A camera head of about 3.3 kg turns on top of a robot. This is the fixed foot under it.

- It stands on a 3 mm sheet and is held from below by four M6 x 12 screws on a 90 mm circle.
- It carries a crossed-roller bearing, 36 mm outside and 8 high, whose outer ring is pressed in from above and ends flush with the foot's top. The bearing's inner ring, up to 26 mm across, and a shaft turn inside and must touch nothing.
- A round turntable runs 2 mm above the foot. Round it a shell of 110 mm diameter turns with it, and the foot should line up with the shell.
- The motor sits under the sheet, and its shaft comes up the middle.
- Ten a year; it shows, so it gets painted.

Everything about this foot is round except four threads, so it is turned from 6061-T6 bar and then drilled and tapped.

The diameter is 110 mm, in line with the shell above. The height follows from the bearing: an 8 mm seat that ends flush, plus a 3 mm floor for the outer ring to rest on, makes 11 mm. That floor has a 30 mm hole, so it supports only the outer ring and stays 2 mm clear of the inner one. The seat is bored 0.02 mm under 36, for a press fit.

The four M6 threads go right through. The screws pass the 3 mm sheet and grip for 9 mm, and their ends stay 2 mm below the turntable's side of the foot.

The top's outer edge has a 1 mm chamfer.

CAD program (FreeCAD, mm):

```python
"""Pan base."""

import math
import FreeCAD as App
import Part
from FreeCAD import Vector

LEAD_IN = 0.5  # chamfer on the seat's mouth and on both lower edges
PRESS = 0.02  # off the bore that the bearing is pressed into: N7
PEDESTAL_D = 110
PAN_BASE_T = 11
PAN_BOLTS = [(45 * math.cos(math.radians(a)), 45 * math.sin(math.radians(a))) for a in range(45, 360, 90)]


def half_section(corners):
    """The half section of a turned piece from corners (radius, z) or (radius, z, chamfer)."""
    points = []
    for before, here, after in zip(corners[-1:] + corners, corners, corners[1:] + corners[:1]):
        p = Vector(here[0], 0, here[1])
        if len(here) > 2:
            for q in (before, after):
                points.append(p + (Vector(q[0], 0, q[1]) - p).normalize() * here[2])
        else:
            points.append(p)
    return Part.Face(Part.makePolygon(points + points[:1]))


def holes(points, d, depth):
    return [Part.makeCylinder(d / 2, depth, Vector(x, y, PAN_BASE_T - depth)) for x, y in points]


r = (36 - PRESS) / 2
p = half_section([
    (15, 0, LEAD_IN),
    (PEDESTAL_D / 2, 0, LEAD_IN),
    (PEDESTAL_D / 2, PAN_BASE_T, 1),
    (r, PAN_BASE_T, LEAD_IN),
    (r, PAN_BASE_T - 8),
    (15, PAN_BASE_T - 8),
]).revolve(Vector(0, 0, 0), Vector(0, 0, 1), 360)
p = p.cut(holes(PAN_BOLTS, 6, PAN_BASE_T))

result = p
Part.show(result)
```
